A finger knob works the slide that locks a circuit breaker's racking screw, and it also controls a pull-out padlock plate. 2,000 are needed a year.

Datum: the front end of the slide's steel leg, on its axis; x to the right, y forward.

- The leg is 1.5 (x) by 5 mm and points forward; the knob must stay on it without a screw.
- It moves 8 mm to the right to lock.
- The wall in front lies from y 6.5 to 9. Its slot is 9.4 high and runs from x −4.7 to 13.7; it must stay covered from behind at both ends of travel.
- The surrounding panel's face is at y 14; a finger must find the knob.
- The padlock plate stands from x −39.5 to −34.5, with a window 6.8 high from y −0.9 to 5.1. Unlocked, the knob must hold the plate in. Locked, it must free it.
- Indoors, in a flame-retardant front.

The knob, the slot's cover and the plate's bolt all move together, so they are one moulding, in red PC-ABS V0.

A socket 1.42 x 4.92 presses over the 1.5 x 5 leg for 8 mm of its length and needs no screw. The 8 mm round knob reaches y 18, 4 mm beyond the panel. Behind the wall a 2 mm blind, 30 x 12, overlaps the slot by at least 1.3 mm at either end of the travel.

From the blind a tongue 6 high runs left to x −42. Unlocked, it passes right through the plate's window. After 8 mm its end is at x −34, half a millimetre clear of the plate, which can then be drawn. Once the plate is out, its window no longer lines up and the tongue can't go back.

A drafted 3.6 mm core runs up the knob and stops 2 mm short of its face, so that the thick part doesn't sink.

The part in build123d (millimetres):

```python
"""Lock knob. Its tongue lies in the padlock plate, which comes out only with the screw locked, and then keeps it so.
Here y runs to the rear, and the front end of the slide's leg lies at y = 6."""

from math import dist
from build123d import *

ZERO = (0, 0)
CUT = Mode.SUBTRACT
DRAFT = 0.5
SCREW_Z = 21
BEAM_Y = -2
BEAM_WALL = 2.5
KNOB_AT = (-62, SCREW_Z)
PADLOCK_X = -99
KNOB_BLIND, KNOB_TONGUE = BEAM_Y + BEAM_WALL + 0.7, 6


def outline(*points, r=0):
    """A polygon whose corners are rounded by r, or by a point's third number."""
    clockwise = sum((b[0] - a[0]) * (b[1] + a[1]) for a, b in zip(points, points[1:] + points[:1])) > 0
    with BuildSketch() as s:
        Polygon(*[p[:2] for p in (points[::-1] if clockwise else points)], align=None)
        for radius in {p[2] if len(p) > 2 else r for p in points} - {0}:
            corners = [p for p in points if (p[2] if len(p) > 2 else r) == radius]
            fillet([v for v in s.vertices() if any(dist((v.X, v.Y), p[:2]) < 1e-4 for p in corners)], radius)
    return s.sketch


def rect(u0, u1, v0, v1, r=0):
    return outline((u0, v0), (u1, v0), (u1, v1), (u0, v1), r=r)


def pads(points, width, height, r=0):
    with BuildSketch() as s, Locations(*points):
        RectangleRounded(width, height, r) if r else Rectangle(width, height)
    return s.sketch


def discs(points, d):
    with BuildSketch() as s, Locations(*points):
        Circle(d / 2)
    return s.sketch


def prism(plane, sketch, length, mode, taper):
    if not taper:
        return extrude(plane * sketch, length, mode=mode)
    drafted = extrude(sketch, abs(length), taper=taper, mode=Mode.PRIVATE)
    return add(plane * (drafted if length > 0 else drafted.mirror(Plane.XY)), mode=mode)


def along_y(sketch, y0, y1, mode=Mode.ADD, taper=0):
    """Extrudes a sketch in (x, z)."""
    return prism(Plane.XZ.offset(-y0), sketch, y0 - y1, mode, taper)


blind = KNOB_BLIND
with BuildPart() as p:
    along_y(rect(-14, 16, -6, 6, 2), blind, blind + 2)
    along_y(rect(PADLOCK_X - KNOB_AT[0] - 5, 0, -KNOB_TONGUE / 2, KNOB_TONGUE / 2, 1), blind, blind + 2)
    along_y(discs([ZERO], 8), blind, -12, taper=1)
    along_y(discs([ZERO], 8.5), blind + 2, 14, taper=1)
    along_y(pads([ZERO], 1.42, 4.92), 6, 14, CUT)
    along_y(discs([ZERO], 3.6), 14, -10, CUT, taper=DRAFT)

result = p.part
```
